Behind the motor of a robot joint, one piece must hold two encoder readers and the bearing of a turning cable tube, all true to the joint's axis. It rests on three M4 pillars on a Ø94 mm circle at 60°, 180° and 300°, and three more pillars screw down on top. Two Ø4 dowels stand on the same circle at 30° and 210°. The bearing is Ø32 outside, with a Ø34 flange 3 mm from its far end. The readers, 10 × 24 × 8 mm, sit with their middles 34.5 mm from the axis: one below at 120°, one above at 240°. Each has two M2.5 screws 17 mm apart across the radius, and runs 0.5 mm from its ring. Leads pass outside Ø115. Loads are slight; 600 are made a year.

Both reading gaps are 0.5 mm, so everything that sets them belongs in one flat plate. I cut it by laser from 3 mm 5052 sheet, then mill the bearing seat, the round dowel hole and the dowel slot in one clamping, where a laser edge isn't true enough. The laser must cut the round hole at 3.5 mm only, though the program draws it at its full 4 mm in the blank too. It is anodised afterwards.

Three millimetres matches the bearing's body, so the flange rests on the upper face. The outside is Ø106, which leaves 3.75 mm beyond the pillar holes and stays clear of the leads.

One dowel has a round hole and fixes the position. The other has a slot of 5 × 4.1 mm pointing at the axis. It stops rotation without fighting the first over the distance between them. The pillar holes are 4.5 mm, so the screws clamp and don't locate. The readers' M2.5 threads are cut in the plate itself.

The part in build123d (millimetres):

```python
"""Arm encoder plate. stock: left in the bearing's seat for the mill, which also cuts the second dowel's slot and finishes the first one's hole, drawn at full size either way."""

import math
from types import SimpleNamespace as Size
from build123d import *

CLEAR = {2.5: 2.9, 3: 3.4, 4: 4.5, 5: 5.5, 6: 6.6, 8: 9.0, 10: 11.0, 12: 13.5}
PIN_SLOT = Size(along=1, across=0.1)  # where a pilot or a first dowel locates a piece, the dowel that clocks it has so much room in a slot
SEAM = 1.0  # running gap between two housings
LARGE = Size(
    name="Large", kind="Arm", d=196, out=128, top=124, neck=122, cap=24, edge=16, step=32, ribs=7, cap_screw=(4, 55, 72.5), wall=7, rim=12,
    spigot=170, socket=20, lock=(6, 20, 16), pin=16, skirt=12, plate=12, reach=6, seal=190,
    gear=Size(size=50, ratio=160, flange=188, thick=21, circle=179, count=24, thread=5, screw=30, body=170, length=46,
              out=134, out_circle=110, out_thread=8, out_screw=25, dowel=6, grams=(5800, 2750, 900)),
    motor=Size(d=115, stack=55, ends=6.5, gap=87, bore=72, rim=2.8, slots=24, poles=28, torque=9.0, grams=(1297, 300, 746)),
    cup=Size(d=126, flange=150, circle=138, thread=5, room=10, lead=(9, 11)), hub=(58, 5, 70),
    rated=1080, peak=1500, speed=89)
MID = Size(
    name="Elbow", kind="Elbow", d=166, out=116, top=116, neck=112, cap=26, edge=10, step=35, ribs=7, cap_screw=(4, 43, 63), wall=6, rim=12,
    spigot=144, socket=20, lock=(6, 20, 12), pin=16, skirt=12, plate=12, reach=6, seal=156,
    gear=Size(size=40, ratio=120, flange=153, thick=16, circle=144, count=18, thread=5, screw=25, body=135, length=46,
              out=114, out_circle=94, out_thread=6, out_screw=25, dowel=6, grams=(3500, 1200, 600)),
    motor=Size(d=100, stack=40, ends=6.5, gap=75, bore=62, rim=2.5, slots=24, poles=28, torque=6.2, grams=(752, 220, 430)),
    cup=Size(d=108, flange=128, circle=118, thread=4, room=10, lead=(9, 11)), hub=(53, 5, 55),
    rated=550, peak=800, speed=120)
SMALL = Size(
    name="Wrist", kind="Wrist", d=120, out=101, top=89, neck=84, cap=27, edge=12, step=15, ribs=6, cap_screw=(3, 31, 44.5), wall=5, rim=10,
    spigot=100, socket=17, lock=(5, 16, 8), pin=12, skirt=9, plate=9, reach=5, seal=110,
    gear=Size(size=25, ratio=120, flange=107, thick=10, circle=98, count=12, thread=4, screw=20, body=89, length=40,
              out=76, out_circle=60, out_thread=4, out_screw=16, dowel=4, grams=(1000, 380, 160)),
    motor=Size(d=70, stack=23, ends=5, gap=51, bore=40, rim=2, slots=18, poles=20, torque=1.6, grams=(257, 80, 137)),
    cup=Size(d=75.5, flange=88.5, circle=82, thread=3, room=8, lead=(4.8, 6.5)), hub=(33, 3, 35),
    rated=140, peak=215, speed=180)
XT60 = Size(poles=2, pitch=7.2, width=15.7, thick=8.4, length=16.4, out=12, hole=2.7, upright=False)
MR60 = Size(poles=3, pitch=6.8, width=21.6, thick=8.6, length=16.4, out=12, hole=2.7, upright=False)
XT30 = Size(poles=2, pitch=5, width=10.2, thick=5.2, length=13.1, out=10, hole=1.9, upright=False)
MR30 = Size(poles=3, pitch=3.5, width=12, thick=5.2, length=13.2, out=9, hole=1.9, upright=False)
LARGE.back = MID.back = Size(name="Arm", shaft=40, flats=37, end=36, bore=28, bearing=52, tube=25, tube_wall=1.5, guide=32, brake=104, brake_h=20, circle=94,
                             thread=4, screw=30, ring=58, board=124, wire=5.5, bus=4, phase=4, amps=32, supply=XT60, phases=MR60, neck_x=18, motor_at=(-41, 17.5))
SMALL.back = Size(name="Wrist", shaft=25, flats=23, end=22, bore=18, bearing=37, tube=15, tube_wall=1, guide=21, brake=70, brake_h=18, circle=62,
                  thread=3, screw=25, ring=36, board=90, wire=3, bus=3, phase=2, amps=10, supply=XT30, phases=MR30, neck_x=11.5, motor_at=(-38, 0))
CUP_END = 10
PILLAR_LOW = 12
PILLAR_HIGH = 15
ENCODER_PLATE = 3
ENCODER_RING = 7
READER, READER_HOLES, READER_GAP = (10, 24, 8), 17, 0.5
PLATE_PIN = (4, 20)
for j in (LARGE, MID, SMALL):  # heights along each joint's axis
    j.mouth, j.rim_z, j.face = -j.out + SEAM, j.top - j.cap, -j.out + j.reach
    j.seat = j.face + 4 + j.gear.thread + j.gear.thick
    j.rear = j.seat + j.gear.length
    j.stack = j.rear + 10
    j.bearing = j.stack + j.motor.stack + j.cup.room
    j.brake = j.bearing + CUP_END
    j.encoder = j.brake + j.back.brake_h + PILLAR_LOW
    j.board = j.encoder + ENCODER_PLATE + PILLAR_HIGH
    j.tube_end = j.encoder + ENCODER_PLATE + ENCODER_RING + 3
    j.lead = j.stack + j.motor.stack + j.cup.lead[1] / 2 + 0.3
    j.neck_d = j.d - 1


def polar(radius, angle, z=0.0):
    return (radius * math.cos(math.radians(angle)), radius * math.sin(math.radians(angle)), z)


def ring_of(circle, count, z=0.0, start=0.0):
    """Places evenly spaced on a bolt circle."""
    return [Pos(polar(circle / 2, start + 360 * k / count, z)) for k in range(count)]


def outline(points, plane=Plane.XY):
    """A closed sketch. A corner's third number rounds it, or chamfers it if negative."""
    with BuildSketch(plane) as sketch:
        with BuildLine():
            Polyline(*[p[:2] for p in points], close=True)
        make_face()
        for u, v, size in (p for p in points if len(p) == 3):
            corner = sketch.vertices().sort_by_distance((u, v, 0))[0]
            fillet(corner, size) if size > 0 else chamfer(corner, -size)
    return sketch.sketch


def turned(points):
    """The half section of a round piece, as (diameter, z) corners."""
    return outline([(p[0] / 2, *p[1:]) for p in points], Plane.XZ)


def sleeve(inner, outer, low, high, edge=0.0):
    """The half section of a plain ring."""
    broken = (-edge,) if edge else ()
    return turned([(inner, low), (outer, low, *broken), (outer, high, *broken), (inner, high)])


def pierced(places, diameter, reach):
    """Holes that run both ways from their places, for curved and thin walls."""
    with Locations(*places):
        Cylinder(diameter / 2, 2 * reach, mode=Mode.SUBTRACT)


def pin_slot(place, diameter, depth):
    """A dowel's slot, which points at the joint's axis and rises from its place."""
    with BuildSketch(Plane.XY.offset(place.position.Z)) as slot:
        with Locations((place.position.X, place.position.Y)):
            SlotOverall(diameter + PIN_SLOT.along, diameter + PIN_SLOT.across, rotation=math.degrees(math.atan2(place.position.Y, place.position.X)))
    extrude(slot.sketch, depth, mode=Mode.SUBTRACT)


def plate_pins(b, z=0.0):
    return ring_of(b.circle, 2, z, 30)


def reader_place(b, angle):
    return Rot(0, 0, angle) * Pos(b.ring / 2 + READER_GAP + READER[0] / 2, 0, 0)


def reader_holes(z):
    return [Pos(0, side * READER_HOLES / 2, z) for side in (-1, 1)]


b = LARGE.back
stock = 0.0

with BuildPart() as plate:
    revolve(sleeve(b.guide - 2 * stock, b.brake + 2, 0, ENCODER_PLATE), Axis.Z)
    pierced(plate_pins(b)[:1], PLATE_PIN[0], ENCODER_PLATE)
    if not stock:
        pin_slot(plate_pins(b)[1], PLATE_PIN[0], ENCODER_PLATE)
    pierced(ring_of(b.circle, 3, 0, 60), CLEAR[b.thread], ENCODER_PLATE)
    pierced([reader_place(b, angle) * hole for angle in (120, 240) for hole in reader_holes(0)], 2.5, ENCODER_PLATE)

result = plate.part
```
